Our truck's tube bumper stays down while the body around it rises. At each side, one piece has to connect the tube to a flat steel bracket inside the body.

Measure outward from the bracket's outer face and up from the floor. The tube is 30 mm in diameter and runs fore and aft, its centre 74 mm out and 45 mm up. Between 4 and 14 mm out, your piece passes through an opening in the rising side wall. The opening is 70 mm wide, centred on your piece, open at the bottom and 100 mm high when the body is down. Fingers must not be trapped there.

If the truck drives one corner against a wall, the tube is pushed lengthwise with 1.3 kN. Stay at least 20 mm above the floor. Yearly number: 80.

Fingers need 25 mm of room on each side, which leaves 20 mm of the 70 mm opening. So the block is cut by laser from 20 mm S235 plate and stands upright across the tube.

It is 30 mm high at the bracket, from 25 to 55 mm above the floor, and slopes down to 45 mm toward the tube. That leaves 45 mm below the top of the opening, and the gap only grows as the body rises.

The outer end is a quarter-round seat of 30.2 mm diameter. It holds the tube from below and from inside, so the tube lies in place for welding.

A push of 1.3 kN at 74 mm bends the block with 96 N m. At the bracket, 30 mm high and 20 mm thick, that is 48 MPa.

The part in CadQuery (millimetres):

```python
"""Bumper block. Welded on the bracket, it reaches out through the notch and cradles the tube: the bumper stays down when the forks rise."""

import cadquery as cq

GROUND = 25
BODY_W = 706
WALL_T = 10
SIDE_Y = BODY_W / 2
SHELL_T = 4
SHELL_Y = SIDE_Y - WALL_T
BUMPER_D = 30
BUMPER_Z = 45
BUMPER_Y = 413
BUMPER_BRACKET_T = 6
BUMPER_BLOCK_T = 20
BUMPER_BLOCK_TOP = 55
SKIRT_T = 3
SKIRT_GAP = 3
SKIRT_Y = SHELL_Y - SHELL_T - SKIRT_GAP

HANGER_Y = SKIRT_Y - SKIRT_T
BUMPER_BRACKET_Y = HANGER_Y + BUMPER_BRACKET_T  # its outer face

reach, half = BUMPER_Y - BUMPER_BRACKET_Y, BUMPER_BLOCK_T / 2

tube = cq.Workplane("YZ").center(reach, BUMPER_Z).circle((BUMPER_D + 0.2) / 2).extrude(half, both=True)

arm = (
    cq.Workplane("YZ")
    .polyline([(0, GROUND), (reach, GROUND), (reach, BUMPER_Z), (reach - BUMPER_D, BUMPER_Z), (0, BUMPER_BLOCK_TOP)])
    .close()
    .extrude(half, both=True)
    .edges("|X")
    .edges(cq.selectors.NearestToPointSelector((0, reach - BUMPER_D, BUMPER_Z)))
    .fillet(20)
    .cut(tube)
)

result = arm
```
